- Left foot of a bench stand that holds a hand-held laboratory mixer on a post. 3,000 a year.
- Datum: the bench, below the post's axis, seen by a user in front.
- It joins the end of a 15 mm thick cross plate lying on the bench. That end face is 105 mm left of the datum and 50 mm wide. It has two M6 threads, 14 mm deep and 7.5 mm up, one 15 mm in front of the datum and one 15 mm behind.
- The mixer's axis hangs up to 230 mm in front of the post. The foot must reach past that, and 45 mm behind for a 10 degree slope.
- Someone leaning on the mixer can put 30 N on the foot's front end.
- The stand is carried by hand, so weight counts.
- Room: a tray floor 270 mm wide, centred on the post, and 340 mm deep. A tube rack fills the space inside the plate's end face.

A foot that must be long, light and straight can be plain bar. I saw it from 15 mm square 6061-T6, as high as the plate, so both lie flat on the bench. It weighs about 0.17 kg; steel would weigh 0.5 kg.

It runs 235 mm forward, 5 mm past the mixer's axis, and 65 mm back. That makes 300 mm in the 340 mm tray. Its outer face is 120 mm from the post, inside the tray's 135 mm.

Two screws, 30 mm apart, keep the leg from turning on the plate's end. Their heads sit in 11 mm counterbores, 6.5 mm deep, so the 6 mm heads don't stand out. The 8.5 mm left under each head lets a 20 mm screw enter the plate by 11.5 mm.

At the front screw, 30 N x 220 mm = 6.6 N·m. The drilled section there has a modulus of about 440 mm³, so it sees 15 MPa. The front end is bevelled to 8 mm.

CAD program (FreeCAD, mm):

```python
"""Left leg.

The origin is on the bench, midway across the bar: 112.5 mm left of the datum. x runs right, y back, z up.
"""

import FreeCAD as App
import Part
from FreeCAD import Vector

BAR, LEG_L, HEEL, TOE_L, TOE_H = 15, 300, 65, 25, 8
BOLT_PITCH = 30
BOLT_HOLE = 6.6
BOLT_SINK_D, BOLT_SINK = 11, 6.5
side = -1

toe = HEEL - LEG_L
profile = [(toe, 0), (HEEL, 0), (HEEL, BAR), (toe + TOE_L, BAR), (toe, TOE_H), (toe, 0)]
wire = Part.makePolygon([Vector(-BAR / 2, y, z) for y, z in profile])
leg = Part.Face(wire).extrude(Vector(BAR, 0, 0))

inward = Vector(-side, 0, 0)
for y in (-BOLT_PITCH / 2, BOLT_PITCH / 2):
    seat = Vector(side * BAR / 2, y, BAR / 2)
    hole = Part.makeCylinder(BOLT_HOLE / 2, BAR + 2, seat - inward, inward)
    sink = Part.makeCylinder(BOLT_SINK_D / 2, BOLT_SINK + 1, seat - inward, inward)
    leg = leg.cut(hole).cut(sink)

result = leg
Part.show(result)
```
